Inside a toy robot's joint drive, this small gear turns with a 42-tooth acetal wheel and drives the next wheel at 3.5 to 1. Gear and acetal wheel run at up to 2,700 rpm in grease, on a fixed steel pin 1.2 mm across. Measured along the pin from the post that the gear stands on, the acetal wheel fills 0.05 to 1.25 mm, and its bore can be made to suit. The driven wheel fills 1.45 to 2.65 mm and has 42 teeth of module 0.3, with a profile shift of -0.4, at a centre distance of 8.1 mm. The next part on the pin begins at 2.85 mm. In a fall the gear passes 23 mN m. We need 340,000 a year.

A ratio of 3.5 against 42 teeth means 12 teeth. Unshifted, so few would be undercut, so I shift them out by 0.4 module, which also matches the wheel. At a pitch radius of 1.8 mm, 23 mN m is 13 N on a tooth of module 0.3. I use C45, turned from bar, hobbed and hardened.

The acetal wheel needs a grip that doesn't rely on friction. I hob the teeth over the whole 2.7 mm length and turn the lower 1.2 mm down from 4.38 to 3.9 mm. That leaves twelve stubs 0.4 mm high as keys, with about 2 MPa on the plastic, and a step of 0.24 mm that the wheel is pressed against. No second cutter is needed. The bore is 1.25 mm, which leaves 0.9 mm of steel under the teeth.

The model, in build123d:

```python
"""First pinion. The pin is the z axis; the post that the gear stands on ends at z = 1.35, so the brief's heights are 1.35 less than those here."""

import math
from typing import NamedTuple
from build123d import *

PIN_D = 1.2
PIN_PLAY = 0.05


class Stage(NamedTuple):
    module: float
    pinion: int
    wheel: int
    low: float  # the wheel's faces
    high: float
    backlash: float  # taken off each of its two gears

    @property
    def centres(self):
        return self.module * (self.pinion + self.wheel) / 2


STAGES = [Stage(0.3, 8, 42, 1.4, 2.6, 0.03), Stage(0.3, 12, 42, 2.8, 4, 0.03), Stage(0.3, 10, 44, 4.5, 6.9, 0.012), Stage(0.5, 10, 32, 7.2, 10.2, 0.012)]
SHIFT, TOPPING = 0.4, 0.1  # in modules: pinions are shifted out and topped, wheels are shifted in
FIRST_SEAT = 3.9


def polygon(corners):
    """A sketch through corners (x, y) or (x, y, radius)."""
    points = [corner[:2] for corner in corners]
    clockwise = sum(a[0] * b[1] - a[1] * b[0] for a, b in zip(points, points[1:] + points[:1])) < 0
    with BuildSketch() as sketch:
        Polygon(*(points[::-1] if clockwise else points), align=None)
        for x, y, radius in (corner for corner in corners if len(corner) > 2):
            fillet(sketch.vertices().sort_by_distance((x, y, 0))[0], radius)
    return sketch.sketch


def circles(d, places=((0, 0),)):
    with BuildSketch() as sketch:
        with Locations(*places):
            Circle(d / 2)
    return sketch.sketch


def boss(sketch, start, end, taper=0, on=Plane.XY, mode=Mode.ADD):
    """Extrudes a sketch between two heights over a plane; with a taper it narrows from start to end."""
    if not taper:
        extrude(on.offset(start) * sketch, end - start, dir=on.z_dir, mode=mode)
        return
    base = Plane(on.offset(start).origin, on.x_dir, on.z_dir * math.copysign(1, end - start))
    prisms = [Solid.extrude(face, on.z_dir * (end - start)) for face in (on.offset(start) * sketch).faces()]
    add([prism.draft([face for face in prism.faces() if abs(face.normal_at().dot(on.z_dir)) < 0.5], base, taper) for prism in prisms], mode=mode)


def pocket(sketch, start, end, taper=0, on=Plane.XY):
    boss(sketch, start, end, taper, on, Mode.SUBTRACT)


def turned(profile, mode=Mode.ADD):
    """Revolves corners (radius, z) about the z axis."""
    revolve(Plane.XZ * polygon(profile), Axis.Z, mode=mode)


def teeth(module, count, shift, backlash, topping=0):
    """An involute gear of 20 degrees, with a tooth on the x axis."""
    pressure, pitch = math.radians(20), module * count / 2
    base, tip, root = pitch * math.cos(pressure), pitch + module * (1 + shift - topping), pitch - module * (1.25 - shift)
    thickness = module * (math.pi / 2 + 2 * shift * math.tan(pressure)) - backlash

    def flank(radius, tooth, side):
        roll = math.acos(min(base / radius, 1))
        half = thickness / (2 * pitch) + math.tan(pressure) - pressure - math.tan(roll) + roll
        angle = 2 * math.pi * (tooth % count) / count + side * half
        return radius * math.cos(angle), radius * math.sin(angle), 0

    radii, edges = [root, (max(root, base) + tip) / 2, tip], []
    for k in range(count):
        edges += [Edge.make_three_point_arc(*[flank(r, k, -1) for r in radii]), Edge.make_line(flank(tip, k, -1), flank(tip, k, 1))]
        edges += [Edge.make_three_point_arc(*[flank(r, k, 1) for r in radii[::-1]]), Edge.make_line(flank(root, k, 1), flank(root, k + 1, -1))]
    return Face(Wire(edges))


def pinion_teeth(stage):
    return teeth(stage.module, stage.pinion, SHIFT, stage.backlash, TOPPING)


def stepped_pinion(stage, seat, low, shoulder, top):
    """Below the shoulder its teeth are turned down to the seat's diameter."""
    boss(pinion_teeth(stage), low, top)
    turned([(seat / 2, low), (seat, low), (seat, shoulder), (seat / 2, shoulder)], Mode.SUBTRACT)


wheel, stage = STAGES[0], STAGES[1]
with BuildPart() as pinion:
    stepped_pinion(stage, FIRST_SEAT, wheel.low, wheel.high, stage.high + 0.1)
    pocket(circles(PIN_D + PIN_PLAY), wheel.low, stage.high + 0.1)

result = pinion.part
```
